The hydraulic tank of a driverless stacker is a square steel tube standing on end. It needs a bottom that closes it and holds it down on a shelf.

Sizes from the tank's upright axis:
- Tube 250 x 250, wall 8, welded to this part.
- The tank's lid, 270 x 270, lies on the tube, 260 above this part.
- Shelf: flat steel, 30 thick, which can be tapped.
- A bulkhead stands 170 behind the axis, and a side frame 165 to the left.
- Tank, oil and the pump unit on top weigh about 90 kg. The hardest stop, with the truck empty, is about 1 m/s².
- Must be oil-tight, and the tank must come out upwards with tools from above.
- 60 a year.

One plate can be both floor and flange. I cut it from 6 mm mild steel, which welds oil-tight to the tube all round. The shelf supports it from below, so the oil and the 90 kg hardly bend it.

The plate is 270 x 320. On two sides it stands out only 10, enough for the weld. At front and rear it stands out 35 and takes the screws, which leaves 10 to the bulkhead.

Four 11 mm holes for M10 lie at ±95 and ±145 from the axis. Their centres are 20 outside the tube, so a hexagon head clears the weld and a socket on an extension bar reaches it from above. The lid's edge is only 10 from their centres, so the socket, about 22 across, goes down just outside the lid and then in over the head. A stop at 1 m/s² pushes the tank with only about 90 N, so four screws are ample. Corners are rounded to 10.

CAD program (CadQuery, mm):

```python
"""Tank foot."""

import cadquery as cq

TANK_FOOT_T = 6
TANK_SCREWS = [(x, y) for x in (-95, 95) for y in (-145, 145)]

result = (
    cq.Workplane("XY")
    .rect(270, 320)
    .extrude(TANK_FOOT_T)
    .edges("|Z")
    .fillet(10)
    .cut(cq.Workplane("XY").pushPoints(TANK_SCREWS).circle(11 / 2).extrude(TANK_FOOT_T))
)
```
